High on a driverless truck, this tray carries a navigation scanner of about 5 kg with its plates and a radio of 1 kg, and must hold the scanner steady. Measured from the vehicle's middle and back from the axis of two 40 mm square posts, which stand 175 mm to each side and end under the tray, the scanner's three M6 levelling screws are at 0/80 and ±42/145 mm, and the radio's two M6 screws are 312 mm to the left, at 90 mm and at -10 mm. A rising mast beam passes 65 mm in front of the posts' axis, end plates 5 mm thick, with lamps, close the tray at 786 mm over their outsides and are welded to the ends of a 40 mm square tube, which runs under the tray along the backs of the posts and is welded to them, and one lead each for scanner and radio must come up through the tray; 60 are needed a year, for indoor use.

The scanner stands up to 145 mm behind the posts, so a flat sheet would nod. I fold 3 mm steel sheet into a channel, open below: 786 mm long, 260 mm deep and 100 mm high. The back side runs unbroken from end plate to end plate and carries the sheet behind the scanner; the end plates, welded in, pass its load to the cross tube. The front side stiffens only the lengths outside the middle 300 mm.

The front side is 55 mm ahead of the posts' axis, which leaves 10 mm to the mast beam. The back reaches far enough to cover scanner and radio.

Both sides are cut to an arch, full height at the ends and 58 mm toward the middle. In the middle 300 mm the front side and a 12 mm strip of the top are left out.

Holes of 6.6 mm take the screws, and two of 22 mm take grommets for the leads. The laser cuts all of it in the flat, and two bends finish the part, which suits 60 a year without tooling.

The part in build123d (millimetres):

```python
"""Gantry tray, drawn in its place on the truck: x = 0 in the vehicle's middle, left toward -x; the posts' axis at y = -405, back toward -y; floor at z = 0."""

import math
from build123d import *

EDGE_BREAK = 0.2  # cut edges that a hand meets are brushed off at the bench, before welding and coating
CLEARANCE = {3: 3.4, 4: 4.5, 5: 5.5, 6: 6.6, 8: 9, 10: 11, 12: 13.5, 16: 17.5}
TRAY_T = 3
TRAY_HALF = 393
TRAY_Y = (-350, -610)
TRAY_Z = 1843
TRAY_H = 100
NAV_Y = -520
LEVELLERS = [(-42, -30), (42, -30), (0, 35)]
RADIO = (-312, -450)
RADIO_SCREWS = [(0, -45), (0, 55)]
X, Y, Z = Vector(1, 0, 0), Vector(0, 1, 0), Vector(0, 0, 1)
LOW = (Align.CENTER, Align.CENTER, Align.MIN)


def outline(points):
    """A face through corners (x, y) or (x, y, radius)."""
    corners = []
    for a, b, c in zip(points[-1:] + points, points, points[1:] + points[:1]):
        p, r = Vector(b[:2]), b[2] if len(b) > 2 else 0
        u, v = (Vector(a[:2]) - p).normalized(), (Vector(c[:2]) - p).normalized()
        half = math.radians(u.get_angle(v)) / 2
        corners.append((p + u * r / math.tan(half), p + (u + v).normalized() * (r / math.sin(half) - r), p + v * r / math.tan(half)) if r else (p,))
    with BuildSketch() as face:
        with BuildLine():
            for this, following in zip(corners, corners[1:] + corners[:1]):
                if len(this) == 3:
                    ThreePointArc(*this)
                if (following[0] - this[-1]).length > 1e-6:
                    Line(this[-1], following[0])
        make_face()
    return face.sketch


def shifted(points, by):
    """The same open path, moved to its left."""
    ways = [(Vector(b[:2]) - Vector(a[:2])).normalized() for a, b in zip(points, points[1:])]
    out = []
    for p, u, v in zip(points, ways[:1] + ways, ways + ways[-1:]):
        q = Vector(p[:2]) + Z.cross(u + v) * by / (1 + u.dot(v))
        out.append((q.X, q.Y, p[2] - math.copysign(1, u.cross(v).Z) * by) if len(p) > 2 else (q.X, q.Y))
    return out


def bent(points, t):
    """The section of a bent sheet that lies to the left of a path."""
    return outline(points + shifted(points, t)[::-1])


def mirrored(points):
    """A right half and its mirror image."""
    return points + [(-p[0], *p[1:]) for p in points[::-1]]


def aim(at, way=Z):
    """A place whose z points this way."""
    return Plane(at, x_dir=Y if abs(Vector(way).X) > 0.9 else X, z_dir=way).location


def block(xs, ys, zs, mode=Mode.ADD):
    """A box between limits, in the open part."""
    with Locations(Vector(*[sum(v) / 2 for v in (xs, ys, zs)])):
        Box(*[abs(b - a) for a, b in (xs, ys, zs)], mode=mode)


def rods(points, way, d, length, mode=Mode.ADD):
    with Locations(*[aim(p, way) for p in points]):
        Cylinder(d / 2, length, align=LOW, mode=mode)


def holes(points, way, d, deep):
    rods(points, way, d, deep, Mode.SUBTRACT)


def break_edges(part, t, size):
    """Chamfers the outline of a cut sheet on both skins, and its openings except round holes; size 0 leaves it as the laser does."""
    if size:
        rims, sharp = [(face, set(face.edges())) for face in part.faces()], []
        for edge in part.edges():
            beside = [face.normal_at(edge @ 0.5) for face, rim in rims if edge in rim]
            if len(beside) == 2 and beside[0].dot(beside[1]) < 0.9 and not edge.is_closed and abs(edge.length - t) > 0.05:
                sharp.append(edge)
        chamfer(sharp, size)


def level(points, z):
    return [(x, y, z) for x, y in points]


TRAY_CABLES = [(160, NAV_Y), (RADIO[0] + 118, RADIO[1] - 20)]
edge = EDGE_BREAK

low, r = TRAY_Z - TRAY_H, 2 * TRAY_T
with BuildPart() as part:
    with BuildSketch(Plane.YZ):
        add(bent([(TRAY_Y[0], low), (TRAY_Y[0], TRAY_Z, r), (TRAY_Y[1], TRAY_Z, r), (TRAY_Y[1], low)], TRAY_T))
    extrude(amount=TRAY_HALF, both=True)
    with BuildSketch(Plane.XZ.offset(-TRAY_Y[0] - 1)):  # both flanges are cut back to an arch
        add(outline(mirrored([(TRAY_HALF - 25, low), (235, low + 42, 30)])))
    extrude(amount=TRAY_Y[0] - TRAY_Y[1] + 2, mode=Mode.SUBTRACT)
    block((-150, 150), (TRAY_Y[0], TRAY_Y[0] - 12), (low, TRAY_Z), Mode.SUBTRACT)
    holes(level([(x, NAV_Y + y) for x, y in LEVELLERS] + [(RADIO[0] + x, RADIO[1] + y) for x, y in RADIO_SCREWS], TRAY_Z), -Z, CLEARANCE[6], TRAY_T)
    holes(level(TRAY_CABLES, TRAY_Z), -Z, 22, TRAY_T)
    break_edges(part, TRAY_T, edge)

result = part.part
```
